Between a motor's rear casting and its cover, dust and dripping water have to be kept out at up to 110 °C. The casting's rim is 2.8 wide. From the shaft axis, its outer corners on the right lie at (15, -42.8), (16, -36.3), (31.5, -27), (42, -26.5), (43.7, -16), (43.7, 17.5), (35.4, 20.5) and (35.1, 46), with radii of 2, 2, 3, 3, 20, 3, 4 and 1.2; the left side mirrors them. Pads on the cover, up to 5.8 wide, hold the two faces 1.0 apart at (±37, -16) and (±28.8, 29). Low ribs on the cover run 3.5 inside the outline. The rim is milled but the cover's face is left as cast, and the cover comes off for service. Yearly need: 10,000.

A face left as cast is not flat enough for a thin hard gasket. I take closed-cell silicone foam, which stands the 110 °C, and cut it with a steel-rule die from 1.5 mm sheet. The pads stop the cover at 1.0, so the foam is always squeezed by a third, however hard the screws are tightened.

The outer edge follows the rim exactly. The band is 3.2 wide: it covers the whole 2.8 rim and leaves 0.3 to the cover's ribs, which keep the soft ring in place during assembly. It also passes outside all four screw pads, with about 0.4 to spare at the upper ones. The ring therefore has no screw holes, but the screws lie within the sealed area and must seal under their own heads.

CAD program (build123d, mm):

```python
"""Cover gasket."""

import math
from build123d import *

FOAM_T = 1.5
TOWER_TOP = 46
BELL_REAR = [(15, -42.8, 2), (16, -36.3, 2), (31.5, -27, 3), (42, -26.5, 3), (43.7, -16, 20), (43.7, 17.5, 3), (35.4, 20.5, 4), (35.1, 46.5, 1)]
GASKET_BAND = 3.2


def both_sides(half):
    return [*half, *[(-p[0], *p[1:]) for p in reversed(half)]]


def inset(points, by):
    """The outline of (x, y, radius) corners, moved inward."""
    out = []
    for a, b, c in zip(points[-1:] + points[:-1], points, points[1:] + points[:1]):
        u, v = Vector(b[0] - a[0], b[1] - a[1]).normalized(), Vector(c[0] - b[0], c[1] - b[1]).normalized()
        shift = Vector(-u.Y - v.Y, u.X + v.X) * (by / (1 + u.dot(v)))
        out.append((b[0] + shift.X, b[1] + shift.Y, b[2] and max(b[2] - math.copysign(by, u.cross(v).Z), 1.2)))
    return out


def rounded(points, plane=Plane.XY):
    """A sketch of (x, y, radius) corners."""
    with BuildSketch(plane) as outline:
        Polygon(*[p[:2] for p in points], align=None)
        for x, y, radius in points:
            if radius:
                fillet(outline.vertices().sort_by_distance((x, y, 0))[0], radius)
    return outline.sketch


COVER_OUTLINE = both_sides([*BELL_REAR[:-1], (BELL_REAR[-1][0], TOWER_TOP, 1.2)])


def cover_gasket_outline():
    with BuildSketch() as gasket:
        add(rounded(COVER_OUTLINE))
        add(rounded(inset(COVER_OUTLINE, GASKET_BAND)), mode=Mode.SUBTRACT)
    return gasket.sketch


with BuildPart() as gasket:
    extrude(cover_gasket_outline(), amount=FOAM_T)

result = gasket.part
```
